The main body of a machine's control box is needed, 12 a year. Other sheets close its two ends and its back. Positions are from the middle of the floor. It stands on two profiles, 90 mm before and behind the middle, with M6 screws at -210 and 200 mm along. Inside stands a mounting plate 470 mm long and 248 mm high, with devices up to 113 mm deep. Thirteen M16 glands at 30 mm pitch leave through the floor. Two M4 screws from below, 180 mm to either side and 29 mm before the middle, hold the mounting plate. The back cover takes four M4 screws, 220 mm to either side and 14 mm from the bottom and the top, in clinch nuts that need 5.4 mm holes. An M4 stud pressed into the floor, at -225 mm along and 10 mm behind the middle, earths the body. A separate front panel, 299 mm high, hangs on four studs with 4.5 mm heads and 2.5 mm necks, and slides 6 mm to lock. Its devices reach in through the body: a 197 x 143 mm touch panel, a 45 mm counter and two buttons. Someone may lean on the box with 250 N at half its height.

One sheet of 1.5 mm steel, bent to a C, makes the floor, front and top, so only the ends need welding. It is 497 mm long, 217 mm deep and 300 mm high, which takes the mounting plate and its devices. Returns 24 mm high along the open back stiffen the edges and give the cover a seat.

The front has two large windows, 227 x 220 and 73 x 253 mm. The panel's devices pass through them with their leads, so the front can be wired on the bench. The metal left round them carries four keyholes, 5.5 mm opening into 2.8 mm slots, for the studs.

Leaning with 250 N at 150 mm height pulls at the screws with 250 x 150 / 180 = 208 N, shared by two. All holes are cut flat by the laser, and the shell is powder coated after welding. The earth stud is pressed in before the coating; its thread and a 12 mm circle of the floor round it, inside the box, are masked, since powder under the earth lug would insulate it.

The model, in build123d:

```python
"""Box shell."""

from collections import namedtuple
from itertools import groupby
from build123d import *

ARM_Y = 90
BOX_LENGTH = 500
BOX_DEPTH = 220
BOX_HEIGHT = 300
BOX_T = 1.5
BOX_RETURN = 24
WINDOWS = (((-241, -14), (30, 250)), ((170, 243), (30, 283)))  # x, z of the openings in the shell, behind the lift-off front
KEYHOLE_XS, KEYHOLE_Z, KEYHOLE_D, KEYHOLE_SLOT, KEYHOLE_SLIDE = (10, 225), 10, 5.5, 2.8, 6
BOX_SCREW_XS, COVER_SCREW_XS, COVER_SCREW_Z = (-210, 200), (-220, 220), 14
GLAND_XS, GLAND_Y, GLAND_HOLE = tuple(range(-195, 166, 30)), 40, 16.2
MOUNT_Y = -50
MOUNT_SCREW_XS = (-180, 180)
MOUNT_SCREW_Y = 21
SHELL_STUD = (-225, 10)
STUD_D = 4
Y = Vector(0, 1, 0)
Z = Vector(0, 0, 1)
ON_BASE = (Align.CENTER, Align.CENTER, Align.MIN)
THREAD_PITCH = {3: 0.5, 4: 0.7, 5: 0.8, 6: 1, 8: 1.25, 10: 1.5}
TAP_DRILL = {3: 2.5, 4: 3.3, 5: 4.2, 6: 5, 8: 6.8, 10: 8.5}
CLEARANCE = {3: 3.4, 4: 4.5, 5: 5.5, 6: 6.6, 8: 9}
POINT = 0.3  # height of a drill's point for each mm of its diameter
Bore = namedtuple("Bore", "kind at along d depth top", defaults=[0])


def holes(kind, points, along, d, depth, top=0):
    """Holes of one size. kind: plain, blind, flat, reamed, tapped (through), blind tapped, or countersunk to the diameter top."""
    return [Bore(kind, Vector(p), along, d, depth, top) for p in points]


def drilled_depth(hole):
    return hole.depth + 3 * THREAD_PITCH[hole.d] if hole.kind == "blind tapped" else hole.depth


def drill(table):
    """Cuts a table of holes into the part that is being built."""
    for (kind, d, depth, top), alike in groupby(table, lambda h: (h.kind, h.d, h.depth, h.top)):
        alike = list(alike)
        with Locations([Plane(h.at, z_dir=h.along) for h in alike]):
            Cylinder(d / 2, depth, align=ON_BASE, mode=Mode.SUBTRACT)
            if kind == "countersunk":
                Cone(top / 2, d / 2, (top - d) / 2, align=ON_BASE, mode=Mode.SUBTRACT)
            if kind in ("blind", "blind tapped"):
                core = TAP_DRILL[d] if kind == "blind tapped" else d
                Cylinder(core / 2, drilled_depth(alike[0]), align=ON_BASE, mode=Mode.SUBTRACT)
                with Locations((0, 0, drilled_depth(alike[0]))):
                    Cone(core / 2, 0, POINT * core, align=ON_BASE, mode=Mode.SUBTRACT)


def in_plate(kind, points, d, t):
    return holes(kind, [(x, y, t) for x, y in points], -Z, d, t)


def rectangle(xs, ys, r=0):
    with BuildSketch() as outline:
        with Locations((sum(xs) / 2, sum(ys) / 2)):
            Rectangle(xs[1] - xs[0], ys[1] - ys[0])
        if r:
            fillet(outline.vertices(), r)
    return outline.sketch


def link(x0, x1, width):
    with BuildSketch() as outline:
        with Locations(((x0 + x1) / 2, 0)):
            SlotCenterToCenter(x1 - x0, width)
    return outline.sketch


def bent_strip(points, t, plane, r=None):
    """The section of a sheet of thickness t whose middle follows points, bent to an inside radius of r, or else of t."""
    with BuildSketch(plane) as section:
        with BuildLine():
            FilletPolyline(*points, radius=(r or t) + t / 2)
        trace(line_width=t)
    return section.sketch


BOX_FRONT = BOX_T - BOX_DEPTH / 2
BOX_BACK = BOX_DEPTH / 2 - BOX_T
BOX_INSIDE = BOX_LENGTH - 2 * BOX_T
BOX_SCREWS = [(x, y) for x in BOX_SCREW_XS for y in (-ARM_Y, ARM_Y)]
COVER_SCREWS = [(x, z) for x in COVER_SCREW_XS for z in (COVER_SCREW_Z, BOX_HEIGHT - COVER_SCREW_Z)]
CLINCH_HOLE = 5.4
KEYHOLES = [(x, z) for x in KEYHOLE_XS for z in (KEYHOLE_Z, BOX_HEIGHT - KEYHOLE_Z)]
BOX_FLOOR_HOLES = ([(p, CLEARANCE[6]) for p in BOX_SCREWS] + [((x, GLAND_Y), GLAND_HOLE) for x in GLAND_XS]
                   + [((x, MOUNT_Y + MOUNT_SCREW_Y), CLEARANCE[4]) for x in MOUNT_SCREW_XS] + [(SHELL_STUD, STUD_D)])


def shell_openings():
    with BuildSketch() as openings:
        for xs, zs in WINDOWS:
            add(rectangle(xs, zs, 2))
        with Locations([(x - KEYHOLE_SLIDE, z) for x, z in KEYHOLES]):
            Circle(KEYHOLE_D / 2)
            add(link(0, KEYHOLE_SLIDE, KEYHOLE_SLOT))
    return openings.sketch


e = BOX_T / 2
path = [(BOX_BACK - e, BOX_RETURN), (BOX_BACK - e, e), (BOX_FRONT + e, e), (BOX_FRONT + e, BOX_HEIGHT - e), (BOX_BACK - e, BOX_HEIGHT - e), (BOX_BACK - e, BOX_HEIGHT - BOX_RETURN)]
with BuildPart() as part:
    extrude(bent_strip(path, BOX_T, Plane.YZ), BOX_INSIDE / 2, both=True)
    with BuildSketch(Plane.XZ.offset(-BOX_FRONT)):
        add(shell_openings())
    extrude(amount=BOX_T, dir=Y, mode=Mode.SUBTRACT)
    drill([h for p, d in BOX_FLOOR_HOLES for h in in_plate("plain", [p], d, BOX_T)])
    drill(holes("plain", [(x, BOX_BACK, z) for x, z in COVER_SCREWS], -Y, CLINCH_HOLE, BOX_T))

result = part.part
```
